A stereo camera looks out through a robot's forehead, and needs a dark window that also holds it. With z up from the hips' middle and y back, the camera is an oblong 60 wide, 14 high and 16 deep, centred at z = 594, with its face at y = -69. Its outer lenses are at x = ±23. The window fills an oblong opening of 74.3 × 23.3 centred at z = 596, in a forehead that curves both ways and lies some 10 mm ahead of the camera. The camera must see evenly through it, and its lenses shouldn't rub on the pane. It is used indoors, and 50 a year are wanted.

A flat pane would stand out of a forehead that curves both ways, and a moulded one needs a polished tool that 50 a year can't repay. I print it in tinted resin, polish it and bond it in with 0.15 mm all round.

A curved pane bends the view least if its thickness is even, so both faces follow the forehead, 1.5 mm apart, with the outer one 0.5 below the skin. The outer face has no raised rings round the lenses. Rings of 14 × 17 mm up to the skin's level would spoil the even view: the pane would be 2 mm thick there instead of 1.5, and a lens would meet that step about 35° toward the middle and 30° below its axis. Stereo cameras mostly look wider than that. Even without rings the pocket's lower wall, 8 mm below a lens's axis and some 12.5 mm ahead where it meets the pane, ends the even view about 33° down. For a camera that looks lower, the pocket and the forehead's opening must reach lower too. Behind the pane is a pocket of 66 × 18. It ends in a rim whose opening fits the camera with 0.15 mm a side, so the camera is centred by the window and bonded there. In a plain opening the camera could slide on to the pane while the bond sets. So a lip 1 mm thick reaches 1 mm in over the edge of the camera's face: the camera is pushed in against it, and its back then stands 7 mm out of the rim. Seen from the middle of a lens, the lip lies some 80° off the axis, clear of the view. How much a printed pane still distorts the picture has to be tested and calibrated out.

CAD program (CadQuery, mm):

```python
"""Brow window."""

import math
import cadquery as cq

BOND = 0.15
HELMET = ((441, 60, -76, 98, (2.4, 3.2)), (470, 76, -86, 110, (2.3, 3)), (505, 88, -95, 117, (2.3, 2.7)), (552, 91, -98, 118, 2.4), (586, 83, -86, 107, 2.3),
          (615, 65, -63, 85, 2.2), (635, 41, -34, 56, 2.1), (645, 12, -1, 23, 2))
BROW_Z = 596
BROW_CAMERA = (60, 14, 16)
BROW_CAMERA_Y = -69
BROW_CAMERA_Z = 594
UP = cq.Plane((0, 0, 0), (0, 0, 1), (0, 1, 0))
FAR = 500


def prism(width, height, z, start, end):
    """An oblong centred at height z, extruded along y from start to end."""
    return cq.Workplane("XZ", origin=(0, end, z)).slot2D(width, height).extrude(end - start)


def section(x, half, low, high, n_low, n_high):
    """The outline across x. A fullness of 2 is an ellipse, 6 nearly a rectangle."""
    mid, edges, count = (low + high) / 2, [], 14
    for rise, n in ((high - mid, n_high), (low - mid, n_low)):
        turns = [k * math.pi / 200 for k in range(201)]
        fine = [(half * math.copysign(abs(round(math.cos(t), 9)) ** (2 / n), math.cos(t)), mid + rise * abs(round(math.sin(t), 9)) ** (2 / n)) for t in turns]
        run = [0]
        for a, b in zip(fine, fine[1:]):
            run.append(run[-1] + math.dist(a, b))
        points = []
        for k in range(count + 1):
            s = run[-1] * k / count
            i = min(sum(r <= s for r in run) - 1, len(run) - 2)
            points.append(cq.Vector(x, *(a + (b - a) * (s - run[i]) / (run[i + 1] - run[i]) for a, b in zip(fine[i], fine[i + 1]))))
        ways = [cq.Vector(0, 0, way * math.copysign(run[-1] / count, rise)) for way in (1, -1)]
        edges.append(cq.Edge.makeSpline(points, tangents=ways, parameters=list(range(count + 1)), scale=False))
    return cq.Wire.assembleEdges(edges)


def even(rows):
    """Rows at even steps, on curves that pass through the given ones and never overshoot them."""
    steps = [math.hypot(b[0] - a[0], max(abs(v - u) for u, v in zip(a[1:4], b[1:4]))) for a, b in zip(rows, rows[1:])]
    rates = [[(v - u) / h for u, v in zip(a, b)] for a, b, h in zip(rows, rows[1:], steps)]
    slopes = [rates[0], *([2 * p * q / (p + q) if p * q > 0 else 0 for p, q in zip(a, b)] for a, b in zip(rates, rates[1:])), rates[-1]]
    out, count = [], min(2 * len(rows) + 2, 26)
    for i in range(count):
        s, k = i * sum(steps) / (count - 1), 0
        while k < len(steps) - 1 and s > steps[k]:
            s, k = s - steps[k], k + 1
        t, h = s / steps[k], steps[k]
        out.append([(1 + 2 * t) * (1 - t) ** 2 * a + t * (1 - t) ** 2 * h * p + t * t * (3 - 2 * t) * b + t * t * (t - 1) * h * q
                    for a, b, p, q in zip(rows[k], rows[k + 1], slopes[k], slopes[k + 1])])
    return out


def body(rows, inset, at):
    """A smooth solid along x through rows, its surface moved in by inset. It starts open and ends shut (flat)."""
    rows = even([(*r[:4], *(r[4] if isinstance(r[4], tuple) else (r[4], r[4]))) for r in rows])
    moved = []
    for k, (x, half, low, high, *n) in enumerate(rows):
        a, b = rows[max(k - 1, 0)], rows[min(k + 1, len(rows) - 1)]
        dx, dw, dh = b[0] - a[0], b[1] - a[1], (b[3] - b[2] - a[3] + a[2]) / 2
        along = inset * dh / math.hypot(dx, dh)  # each row steps along the surface's normal, and narrows to suit its own slope
        across = lambda d: (inset * math.hypot(dx, d) - along * d) / dx
        moved.append([x + along, half - across(dw), low + across(a[2] - b[2]), high - across(b[3] - a[3]), *n])
    for k, near, x in ((0, moved[1], rows[0][0] - 0.3 * inset), (-1, moved[-2], rows[-1][0] - inset)):
        moved[k] = [v + (w - v) * (x - moved[k][0]) / (near[0] - moved[k][0]) for v, w in zip(moved[k], near)]
    return cq.Solid.makeLoft([section(*r) for r in moved]).moved(cq.Location(at))


PANE, LIP = 1.5, 1  # thickness of the pane; thickness of the lip that stops the camera, and how far it reaches in over the camera's face


def helmet(inset):
    return cq.Workplane(obj=body(HELMET, inset, UP))


def brow_field():
    return prism(74, 23, BROW_Z, -FAR, -60)


def make_brow_window():
    """An even pane; its rim holds the camera close behind it, and a lip keeps the camera off the pane."""
    long, high, _ = BROW_CAMERA

    window = helmet(0.5).intersect(brow_field())
    behind = helmet(0.5 + PANE).intersect(prism(long + 6, high + 4, BROW_CAMERA_Z + 1, -FAR, BROW_CAMERA_Y - LIP))
    return (
        window.cut(behind)
        .cut(prism(long - 2 * LIP, high - 2 * LIP, BROW_CAMERA_Z, BROW_CAMERA_Y - LIP - 0.5, BROW_CAMERA_Y + 1))  # inside the lip
        .cut(prism(long + 2 * BOND, high + 2 * BOND, BROW_CAMERA_Z, BROW_CAMERA_Y, 0))
    )


result = make_brow_window()
```
